Two identical doors form the floor of a drone's drop box, 240 mm wide and 510 mm long, and together carry a 20 kg parcel, 190 mm wide and 390 mm long, at up to 2 g. Each hangs on 8 mm bushes outside the box's end walls, 112 mm from the box's centre plane and 25.5 mm above the walls' lower edges, with 2.5 mm between wall and door. At both ends a roller stud, pressed into a 7.1 mm hole 98.6 mm inboard of the pivot and 13.8 mm below it, rests on a latch. The door falls open by 75°, must then clear the ground 160 mm below the pivot, and carries two M4 rubber feet, 15 mm high, 17 mm inboard of the pivot and 228 mm either side of mid-length.

The free edge needs the stiffness, since only the end rollers hold it up. I bend a lip down along it, 14 mm below the floor. At 2 g the edge carries about 11 N·m. The lip with 20 mm of floor beside it has a modulus of 94 mm³, which gives about 117 MPa in 1.5 mm 5052-H32. That alloy also bends without cracking.

Open at 75°, the lip's tip hangs 118 mm below the pivot and clears the ground by 42 mm. When the box stands on its feet, the lip is 1 mm off the floor before the rubber gives.

Cheeks bent up at both ends carry the bush holes, 8.3 mm, and the roller studs. The outer side is bent up too, and its top edge meets the box at 75° and stops the door. Reliefs of 2 mm keep the bends apart at the corners. Laser cutting and a press brake make it without special tools; powder coating protects it.

The part in OpenSCAD (millimetres):

```openscad
/*
Door. x = 0 is the box's centre plane, y = 0 its mid-length and z = 0 the floor's underside, 28 below the pivot.

The heights among the constants, such as the pivot's -590, count from the plane of the drone's arms, 618 above that underside.
*/

$fn = 96;
eps = 0.01;

CLEAR_4 = 4.5;  // clearance hole
STANDOFF_D = 7.1;
BOX_W = 240;
BOX_L = 510;
BEND_R = 1.5;
FOOT_AT = [95, 228];
DOOR_T = 1.5;
DOOR_PIVOT = [112, -590];
DOOR_GAP = 2.5;
DOOR_SIDE_GAP = 2;
DOOR_OPEN = 75;
DOOR_CHEEK_TOP = -580;
DOOR_Z = -618;
DOOR_EDGE = 1;
DOOR_LIP = 14;
LATCH_Z = -528;
LATCH_PIN_R = 77;
LATCH_PIN_ANGLE = 10;

DOOR_HALF = BOX_L / 2 + DOOR_GAP + DOOR_T;  // over the cheeks
DOOR_X = BOX_W / 2 + DOOR_SIDE_GAP + DOOR_T;  // over the side
DOOR_RELIEF = 2;
DOOR_PIVOT_D = 8;
DOOR_BEND = BEND_R + DOOR_T;
DOOR_SIDE_TOP = DOOR_PIVOT[1] + ((DOOR_X - DOOR_T - DOOR_PIVOT[0]) * cos(DOOR_OPEN) - (BOX_W / 2 - DOOR_PIVOT[0]) - 0.05) / sin(DOOR_OPEN);
CHEEK_FROM = DOOR_EDGE + DOOR_BEND + DOOR_RELIEF;
CHEEK_X = DOOR_X - DOOR_BEND - DOOR_RELIEF;
CHEEK_CHAMFER = 3;
DOOR_CHEEK = [
    [CHEEK_FROM, DOOR_Z + DOOR_BEND],
    [CHEEK_X, DOOR_Z + DOOR_BEND],
    [CHEEK_X, DOOR_CHEEK_TOP - CHEEK_CHAMFER],
    [CHEEK_X - CHEEK_CHAMFER, DOOR_CHEEK_TOP],
    [CHEEK_FROM + CHEEK_CHAMFER, DOOR_CHEEK_TOP],
    [CHEEK_FROM, DOOR_CHEEK_TOP - CHEEK_CHAMFER]
];
LATCH_PIN = [LATCH_PIN_R * sin(LATCH_PIN_ANGLE), LATCH_Z - LATCH_PIN_R * cos(LATCH_PIN_ANGLE)];
DOOR_HOLES = [[DOOR_PIVOT, DOOR_PIVOT_D + 0.3], [LATCH_PIN, STANDOFF_D]];
DOOR_FEET = [for (j = [-1, 1]) [FOOT_AT[0], j * FOOT_AT[1]]];

flat = DOOR_HALF - DOOR_BEND;

function arc(centre, r, from, to, steps = $fn / 4) =
    [for (i = [0 : steps]) let (a = from + (to - from) * i / steps) centre + r * [cos(a), sin(a)]];

// A bent U, its back on y = 0 and its legs toward +y.
module channel(width, height, thick) {
    bend = BEND_R + thick;
    right = [width / 2 - bend, bend];
    left = [-right[0], bend];
    polygon(concat(
        [[width / 2, height]],
        arc(right, bend, 0, -90),
        arc(left, bend, -90, -180),
        [[-width / 2, height], [thick - width / 2, height]],
        arc(left, BEND_R, -180, -90),
        arc(right, BEND_R, -90, 0),
        [[width / 2 - thick, height]]
    ));
}

// The side, the floor and the lip that stiffens its free edge.
module door_profile() {
    side_bend = [DOOR_X - DOOR_BEND, DOOR_BEND];
    lip_bend = [DOOR_EDGE + DOOR_BEND, DOOR_T - DOOR_BEND];
    polygon(concat(
        [[DOOR_X, DOOR_SIDE_TOP - DOOR_Z]],
        arc(side_bend, DOOR_BEND, 0, -90),
        arc(lip_bend, BEND_R, 90, 180),
        [[DOOR_EDGE + DOOR_T, -DOOR_LIP], [DOOR_EDGE, -DOOR_LIP]],
        arc(lip_bend, DOOR_BEND, 180, 90),
        arc(side_bend, BEND_R, -90, 0),
        [[DOOR_X - DOOR_T, DOOR_SIDE_TOP - DOOR_Z]]
    ));
}

module cheek() {
    translate([0, -DOOR_Z])
        difference() {
            polygon(DOOR_CHEEK);
            for (hole = DOOR_HOLES)
                translate(hole[0])
                    circle(d = hole[1]);
        }
}

difference() {
    union() {
        rotate([90, 0, 0])
            linear_extrude(2 * (flat - DOOR_RELIEF), center = true)
                door_profile();

        // The bends between the floor and the cheeks, run a little into the cheeks.
        translate([CHEEK_FROM, 0, 0])
            rotate([90, 0, 90])
                linear_extrude(CHEEK_X - CHEEK_FROM)
                    channel(2 * DOOR_HALF, DOOR_BEND + eps, DOOR_T);

        for (y = [DOOR_T - DOOR_HALF, DOOR_HALF])
            translate([0, y, 0])
                rotate([90, 0, 0])
                    linear_extrude(DOOR_T)
                        cheek();
    }
    for (at = DOOR_FEET)
        translate([at[0], at[1], -eps])
            cylinder(d = CLEAR_4, h = DOOR_T + 2 * eps);
}
```
